- Base of a small stand on the deck of a transplanter. The stand holds the motor that turns the steering shaft.
- Datum: the deck's top, midway between two vertical M8 bolts that stand 80 mm apart, side by side. They pass through the 4 mm plastic deck into a 30 mm wide frame tube that lies under the bolt line.
- The bolts leave 8 mm of grip for this part.
- Two upright 30 mm square tubes are welded on top, 90 mm behind the bolt line, 52 mm to the right and 25 mm to the left of the datum. A 5 mm brace lands beside the left one and reaches 66 mm to the left.
- The motor's axis runs across the machine, 318 mm above this part. Its torque of 30 Nm tips the stand forward or back, and the shaft should move less than 1 mm.
- Rain and boots. 100 a year.

Stiffness decides this part, not strength. The uprights stand 75 mm clear of the bolt line, so the plate between bends under the motor's torque and tilts the whole stand.

At 8 mm, the most the bolts allow, a plate 141 mm wide tilts by 30,000 x 75 / (210,000 x 6,016) = 0.0018 rad. The motor shaft then moves 0.6 mm. A 5 mm plate would let it move 2.3 mm.

It is a plain laser-cut rectangle of S235, 141 x 132 mm, with 8 mm corner radii and two 9 mm holes. It reaches 20 mm ahead of the bolts, past the edge of the frame tube, so a forward push bears on steel: 30 / 0.015 = 2 kN, shared by two M8 bolts. Behind, it runs 7 mm past the uprights for the weld. The weak point is the plastic deck clamped underneath; the bolts need retightening once it has settled.

The part in build123d (millimetres):

```python
"""Stand foot. The datum lies at x = 390, as x runs to the left from the machine's midline; y runs rearward from the bolt line, and z up from the deck's top."""

import math
from build123d import *

PX, PY, PZ = Vector(1, 0, 0), Vector(0, 1, 0), Vector(0, 0, 1)


def grid(xs, ys):
    return [(x, y) for x in xs for y in ys]


def at(x=0, y=0, z=0, axis=PZ, along=None):
    """A place: the piece's z along axis, its x along "along"."""
    return Plane((x, y, z), x_dir=along or (PY if abs(axis.X) > 0.9 else PX), z_dir=axis).location


ADD = Mode.ADD
CUT = Mode.SUBTRACT
CENTRE = [(0, 0)]
CLEAR = {3: 3.4, 4: 4.5, 5: 5.5, 6: 6.6, 8: 9, 10: 11, 12: 13.5}  # ISO 273 medium
DECK = 764
KIT_Z = DECK + 8  # top of the plates that the steering kit stands on
STEP_BOLTS = (-430, -350, 350, 430)
STAND_Y = 90


def outline(points):
    """A sketch through corners (x, y) or (x, y, radius)."""
    with BuildSketch() as sketch:
        Polygon(*[p[:2] for p in points], align=None)
        for x, y, r in [p for p in points if len(p) > 2]:
            fillet(sketch.vertices().sort_by_distance((x, y, 0))[0], r)
    return sketch.sketch


def oblong(x0, x1, y0, y1, r=0):
    return outline([(*p, r) if r else p for p in ((x0, y0), (x1, y0), (x1, y1), (x0, y1))])


def slab(sketch, z0, z1, draft=0, plane=Plane.XY, mode=ADD):
    """Extrudes a sketch from z0 to z1, narrowing by the draft."""
    for face in sketch.faces():
        way = plane.z_dir * math.copysign(1, z1 - z0)
        face = plane.offset(z0) * face
        extrude(face if face.normal_at().dot(way) > 0 else -face, amount=abs(z1 - z0), taper=draft, mode=mode)


def boss(d, z0, z1, points=CENTRE, plane=Plane.XY, draft=0, mode=ADD):
    """Round bosses from z0 to z1, narrowing by the draft."""
    high = abs(z1 - z0)
    with Locations(*[plane.location * at(x, y, z0, PZ * math.copysign(1, z1 - z0)) for x, y in points]):
        if draft:
            Cone(d / 2, d / 2 - high * math.tan(math.radians(draft)), high, align=(Align.CENTER, Align.CENTER, Align.MIN), mode=mode)
        else:
            Cylinder(d / 2, high, align=(Align.CENTER, Align.CENTER, Align.MIN), mode=mode)


def bore(d, z0, z1, points=CENTRE, plane=Plane.XY):
    boss(d, z0, z1, points, plane, mode=CUT)


def through(d, points=CENTRE, plane=Plane.XY):
    bore(d, -3000, 3000, points, plane)


with BuildPart() as foot:
    slab(oblong(315, 456, -20, STAND_Y + 22, 8), 0, KIT_Z - DECK)
    through(CLEAR[8], grid(STEP_BOLTS[2:], [0]))

result = foot.part
```
